Four small blades swing from this disc under a robotic mower. Heights are downward from the face of the motor's hub.
- Hub: 42 mm face with a 16 mm boss, 4.5 mm long; four M4 holes on a 30 mm circle, used with washers and button heads (3 mm together).
- Blades: 44 x 16 x 0.6 mm, 2.7 g, with pivots at radius 54 mm, every 90°. Their undersides lie at 9 mm.
- Pivots: M4 shoulder screws, whose shoulders end at 8 mm, in knurled threaded inserts 5 mm across and 6 mm long, set in hot.
- Blades must swing full circle. Nothing but blades and pivot heads may hang below the disc.
- A guard's ceiling is 9.4 mm above the hub face.
- 2,850 rpm, 0.19 N m peak; stones, sap, wet grass.
- 30,000 a year.

Each blade pulls outward with 0.0027 × 0.068 × 298² = 16 N, and a stone adds a blow. PA6 with 30% glass takes both and isn't hurt by sap, and moulding forms bosses and dish in one shot.

The disc is 122 mm across and 2.5 mm thick. Its middle is dished upward by 3.3 mm, so the screw heads end 0.3 mm inside the underside and don't drag in the grass. The dish also stiffens it.

A boss 10.4 mm across stands over each pivot and leaves 2.7 mm of wall round the insert. Below it a pad 15 mm wide lowers the seat to 8 mm. Pad, disc and boss together take the whole insert. The blade then hangs 2.1 mm under the disc and can swing full circle without rubbing. A 16.2 mm hole fits over the hub's boss and centres the disc, which leaves the four screws only to clamp it.

The holes for the inserts are 4.6 mm across, which gives the knurls 0.2 mm of plastic all round to melt into. In a hole of 5 mm, as wide as the inserts themselves, they would find none, and a blade could fly off with its screw and insert.

The part in build123d (millimetres):

```python
"""Blade disc. Z is the spindle's axis and points up from the ground; the hub's face lies at z = 54."""

import math
from build123d import *

CUT_Z = 45
DRAFT = 1
BLADE_R = 54
PIVOT_SHOULDER = (5, 1)
DISC_R, DISC_Z, DISC_T, HUB_PCD = 61, 47.7, 2.5, 30
HUB_BOSS = 16
HUB_Z = (49.5, 54, 60)


def tan(degrees):
    return math.tan(math.radians(degrees))


def polar(r, degrees):
    return r * math.cos(math.radians(degrees)), r * math.sin(math.radians(degrees))


def outline(points, z, r=0.0, grow=0.0):
    """An anticlockwise polygon at height z with corners of radius r (or their own, as a third number), grown by an even margin."""
    corners, ends = [Vector(p[0], p[1], z) for p in points], []
    for k, p in enumerate(corners):
        a, b = (p - corners[k - 1]).normalized(), (corners[(k + 1) % len(corners)] - p).normalized()
        turn, radius = math.atan2(a.cross(b).Z, a.dot(b)), points[k][2] if len(points[k]) > 2 else r
        out = (a + b).normalized().cross(Vector(0, 0, 1))
        p += out * (grow / math.cos(turn / 2))
        radius = max(radius + math.copysign(1, turn) * grow, 0.3) if radius else 0
        leg, bulge = radius * math.tan(abs(turn) / 2), math.copysign(radius, turn) * (1 / math.cos(turn / 2) - 1)
        ends.append((p - a * leg, p - out * bulge, p + b * leg))
    edges = []
    for (start, middle, end), following in zip(ends, ends[1:] + ends[:1]):
        edges += [Edge.make_three_point_arc(start, middle, end)] if (start - end).length > 1e-6 else []
        edges.append(Edge.make_line(end, following[0]))
    return Wire(edges)


def rect(x0, x1, y0, y1):
    (x0, x1), (y0, y1) = sorted((x0, x1)), sorted((y0, y1))
    return [(x0, y0), (x1, y0), (x1, y1), (x0, y1)]


def pad(points, z0, z1, r=0.0, grow=0.0, draft=DRAFT):
    """That polygon at z0, drawn to z1; it narrows on the way by the draft."""
    if not draft:
        return Solid.extrude(Face(outline(points, z0, r, grow)), (0, 0, z1 - z0))
    return Solid.make_loft([outline(points, z0, r, grow), outline(points, z1, r, grow - abs(z1 - z0) * tan(draft))], ruled=True)


def block(x0, x1, y0, y1, z0, z1, r=0.0, draft=0.0):
    return pad(rect(x0, x1, y0, y1), z0, z1, r, draft=draft)


def pin(start, end, d, draft=0.0):
    """A round pin of diameter d at its start."""
    way = Vector(end) - Vector(start)
    plane = Plane(start, z_dir=way)
    return Solid.make_cone(d / 2, d / 2 - way.length * tan(draft), way.length, plane) if draft else Solid.make_cylinder(d / 2, way.length, plane)


def boss(x, y, z0, z1, d, draft=0.7):
    return pin((x, y, z0), (x, y, z1), d, draft)


def bore(x, y, z0, z1, d):
    return pin((x, y, z0), (x, y, z1), d)


def ring(r, count=4, start=45, centre=(0, 0)):
    return [tuple(Vector(polar(r, start + k * 360 / count)) + centre)[:2] for k in range(count)]


def turned(profile):
    """A profile (r, z), or (r, z, corner radius), turned about Z."""
    return Solid.revolve(Plane.XZ * Face(outline(profile, 0)), 360, Axis.Z)


face, seat = HUB_Z[1], CUT_Z + PIVOT_SHOULDER[1]
with BuildPart() as disc:
    add(turned([(HUB_BOSS / 2 + 0.1, face - 3), (21, face - 3, 3), (28, DISC_Z, 4), (DISC_R - 0.05, DISC_Z, 0.8), (DISC_R, DISC_Z + DISC_T), (28.6, DISC_Z + DISC_T, 2), (21.8, face), (HUB_BOSS / 2 + 0.1, face)]))
    add([Rot(0, 0, a) * block(BLADE_R - 8, DISC_R - 1.8, -7.5, 7.5, DISC_Z + 0.5, seat, 1, 3) for a in range(0, 360, 90)]
        + [boss(x, y, DISC_Z + 1, seat + 7.5, 10.4) for x, y in ring(BLADE_R, start=0)])
    # the inserts' holes are 0.4 narrower than the inserts, so that the knurls melt in
    add([bore(x, y, seat, seat + 8, 4.6) for x, y in ring(BLADE_R, start=0)] + [bore(x, y, face - 3, face, 4.4) for x, y in ring(HUB_PCD / 2, start=0)], mode=Mode.SUBTRACT)

result = disc.part
```
